Live 400 V terminals lie under this lid, which closes a motor's terminal box against dust and hose jets (IP55) and is taken off whenever the cable is connected. The datum is the centre of the gasket's upper face: the gasket is 184 mm square, with an octagonal opening 169 mm wide, and is to be squeezed from 2 to 1.6 mm by M6 screws with 12 mm heads in four threaded ears on a 170 mm square. Under each head, beneath a spring washer, a serrated washer has to bite through the lid's paint, so that the metal lid is earthed through its screws. Above the datum 16.8 mm are free up to the unit's height limit, and the yearly need is 3,000.

The lid has to press a gasket evenly although its screws stand 170 mm apart, so stiffness between them matters most. A flat plate would bow there. This one has a panel raised to 15 mm, whose steep sides rise along the inner edge of the gasket and stiffen the flange.

It is die-cast in A380, which gives the raised shape with thin walls, and then painted. The flange is 186 mm square and 4 mm thick, and covers the whole gasket. The panel is hollow, with a 2.5 mm top, which also adds 12.5 mm of height for the cables. Its sides slope by 10 degrees and leave the die easily.

The panel is an octagon. A square one of the same 174.5 mm width would run over the screws, which sit 85 mm from the middle lines. With the corners cut, each 12 mm screw head has a flat seat and about 11 mm of space to the panel. The screw holes are 6.6 mm at the underside and widen upward.

The part in CadQuery (millimetres):

```python
"""Lid."""

import cadquery as cq

BOX = 176
BOX_CORNER = 26
BOX_WALL = 3.5
BOX_RIM = 188
LID_SCREWS = 170
LID_T = 4
LID_H = 15
LID_WALL = 2.5


def drafted(outline, height, draft, edge):
    """An outline raised with draft, its top edge rounded."""
    return (
        cq.Workplane("XY")
        .placeSketch(outline)
        .extrude(height, taper=draft)
        .faces(">Z")
        .edges()
        .fillet(edge)
    )


def rounded(length, width, radius):
    return cq.Sketch().rect(length, width).vertices().fillet(radius)


def octagon(size, corner, radius):
    return (
        cq.Sketch()
        .rect(size, size)
        .vertices()
        .chamfer(corner)
        .reset()
        .vertices()
        .fillet(radius)
    )


def corners(size):
    return [(x * size / 2, y * size / 2) for x in (-1, 1) for y in (-1, 1)]


def lid_room():
    return drafted(octagon(BOX - 2 * BOX_WALL, BOX_CORNER, 4), LID_H - LID_WALL, 10, edge=1.5)


screw_hole = cq.Solid.makeCone(3.3, 3.55, LID_T)
screw_holes = (
    cq.Workplane("XY")
    .pushPoints(corners(LID_SCREWS))
    .eachpoint(lambda loc: screw_hole.moved(loc))
)

result = (
    drafted(rounded(BOX_RIM - 2, BOX_RIM - 2, 8), LID_T, 3, edge=1)
    .union(drafted(octagon(BOX - 1.5, BOX_CORNER + 1.5, 6), LID_H, 10, edge=2))
    .cut(lid_room())
    .cut(screw_holes)
)
```
